Design the carrier that holds a syringe's screw drive and its selector valve in line on a bulkhead.

Datum: the syringe's vertical axis, at the drive's zero height. The backs of drive and selector lie in one plane, 56 mm from the axis. The bulkhead's face is square to that plane and 26 mm to the side of the axis.

- Drive, 32 mm wide: M3 nuts on the axis line at heights -9 and -33. For 3 mm dowels it has a hole at -9 and an upright slot at -33, both 10 mm from the axis line, away from the bulkhead.
- Selector: M3 threads 7 mm either side of the axis line, at +96.
- Bulkhead: 3.4 mm holes 68 mm from the axis, at -29 and +86, with screws entering from its far side.

The plunger pushes and pulls with 15 N between drive and selector. Any give becomes a dosing error. Indoors, beside the syringe's fittings, where solvent may drip; 200 a year.

The 15 N acts 56 mm off the mounting plane, so the carrier sees 840 N mm between selector and drive. A flat strip 44 mm wide and 2 mm thick would take the stress, 29 MPa, but over 105 mm it would tilt by 840 x 105/(210,000 x 29) = 0.014 rad, or 0.8 mm at the syringe.

So I fold one angle from 2 mm galvanised steel, with its 20 mm flange running the full 148 mm height. That raises the second moment from 29 to about 3,500 mm⁴, and the flange is also the face that meets the bulkhead.

Two 4.2 mm holes in the flange take clinch nuts, because the screws come from behind. Drive and selector get 3.4 mm clearance holes. The two dowel holes are reamed to 2.98 mm, so that the pins press in here and locate the drive.

The part in OpenSCAD (millimetres):

```openscad
// Syringe plate, in the instrument's coordinates: the brief's datum lies at
// [SYRINGE_X, SYRINGE_Y, SYRINGE_Z], x runs towards the bulkhead and z is up.

$fn = 96;

THICK = 2;  // the sheet; it bends at an inside radius of one thickness
M3_HOLE = 3.4;
CLINCH_HOLE = 4.2;
BULKHEAD_X = 398;
DOWEL_D = 3;
DOWEL_Y = 10;
FRAME_BACK = 56;
FRAME_NUT_Z = [-9, -33];
SYRINGE_X = 372;  // on the wet side of the bulkhead
SYRINGE_Y = -120;
SYRINGE_Z = 104;
SELECTOR_Z = 96;
PLATE_Y = SYRINGE_Y + FRAME_BACK;
PLATE_SCREWS = [for (z = [75, 190]) [PLATE_Y + 12, z]];  // y, z
SYRINGE_SCREWS = [  // x, z
    for (p = [[0, FRAME_NUT_Z[0]], [0, FRAME_NUT_Z[1]], [-7, SELECTOR_Z], [7, SELECTOR_Z]])
        [SYRINGE_X - p[0], SYRINGE_Z + p[1]]
];
DOWELS = [for (z = FRAME_NUT_Z) [SYRINGE_X - DOWEL_Y, SYRINGE_Z + z]];  // x, z
eps = 0.1;

function arc(centre, r, start, end, steps = 24) =
    [for (i = [0:steps])
        let (a = start + (end - start) * i / steps)
        centre + r * [cos(a), sin(a)]];

// An angle strip from the start of one leg, round the corner, to the end of the other.
module fold(start, corner, end, height, t, r) {
    centre = corner + [-(r + t), r + t];
    linear_extrude(height)
        polygon(concat(
            [start],
            arc(centre, r + t, -90, 0),
            [end, end - [t, 0]],
            arc(centre, r, 0, -90),
            [start + [0, t]]
        ));
}

// Holes through the leg that carries the syringe.
module face_drills(places, d) {
    for (p = places)
        translate([p[0], PLATE_Y - eps, p[1]])
            rotate([-90, 0, 0])
                cylinder(d = d, h = THICK + 2 * eps);
}

// Holes through the leg that lies on the bulkhead.
module flange_drills(places, d) {
    for (p = places)
        translate([BULKHEAD_X - THICK - eps, p[0], p[1]])
            rotate([0, 90, 0])
                cylinder(d = d, h = THICK + 2 * eps);
}

module plate() {
    difference() {
        translate([0, 0, SYRINGE_Z - 42])
            fold([SYRINGE_X - 18, PLATE_Y], [BULKHEAD_X, PLATE_Y], [BULKHEAD_X, PLATE_Y + 20],
                 SELECTOR_Z + 10 + 42, THICK, THICK);
        face_drills(SYRINGE_SCREWS, M3_HOLE);
        flange_drills(PLATE_SCREWS, CLINCH_HOLE);
        face_drills(DOWELS, DOWEL_D - 0.02);
    }
}

plate();
```
